This shutter closes the way from a breaker's load terminal into the room behind it, so that tools and loose strands can't reach the trip parts, at up to 1000 V DC. It drops from above into a moulded groove that is 3 mm wide, 44 mm deep and 26 mm across at the top, narrowing by 0.5 degrees a side in both directions, and a cover then closes the top. A live strip, 5.5 mm wide and 3 mm thick, already crosses the groove on its centre line with its upper face 5 mm above the groove's floor; just in front of the groove, the moulded shelf under the terminal reaches up to the strip's underside and screens the 2 mm left open below it; 100,000 shutters are needed a year.

The live strip is in place first, so a closed hole can't be threaded over it. A slot open at the lower edge lets the plate come straight down astride the strip. The slot is 6.3 mm wide and 5.2 mm high, which leaves 0.4 mm at each side of the strip and 0.2 mm above it.

The material is vulcanised fibre, an insulator that die cuts cleanly from sheet. At 2 mm thick it is stiff enough to push into the groove and still has 0.2 mm of play at the groove's foot.

The sides taper with the groove, from 25.7 mm at the top to 24.9 mm at the foot. That keeps 0.15 mm a side all the way down, where a straight plate would either jam at the bottom or gape at the top.

The height needs play too: a plate that filled the groove's 44 mm would hold the cover off its seat if it were cut a little tall, or swelled in damp air. The top edge therefore stops 0.3 mm below the cover, which makes the plate 43.7 mm high. The slit that this leaves is narrower than the 0.4 mm at each side of the strip.

The model, in CadQuery:

```python
"""End plate, the shutter. Y points up, and Y = 0 is 26 mm below the groove's floor.
The seam, at Y = 70, is the groove's top, where the cover meets it."""

from math import radians, tan
import cadquery as cq

DRAFT, PLAY = 0.5, 0.2
SEAM = 70
GATE_W = 26
GATE_H = 26
GATE_T = 2
GATE_PLAY = 0.3  # below the cover, for a plate cut tall or swollen by damp
PAD_H = 31
NECK_W = 5.5


def gate(width, level):
    """A plate that follows the draft of its groove, from that level up to just below the seam."""
    top = SEAM - GATE_PLAY
    head = width / 2 - 0.15
    foot = head - (top - level) * tan(radians(DRAFT))
    return (
        cq.Workplane("XY", origin=(0, 0, -GATE_T / 2))
        .polyline([(-foot, level), (foot, level), (head, top), (-head, top)])
        .close()
        .extrude(GATE_T)
    )


neck = (
    cq.Workplane("XY", origin=(0, 0, -GATE_T / 2))
    .rect(NECK_W + 0.8, 2 * (PAD_H + PLAY))
    .extrude(GATE_T)
    .edges("|Z")
    .fillet(0.5)
)

result = gate(GATE_W, GATE_H).cut(neck)
```
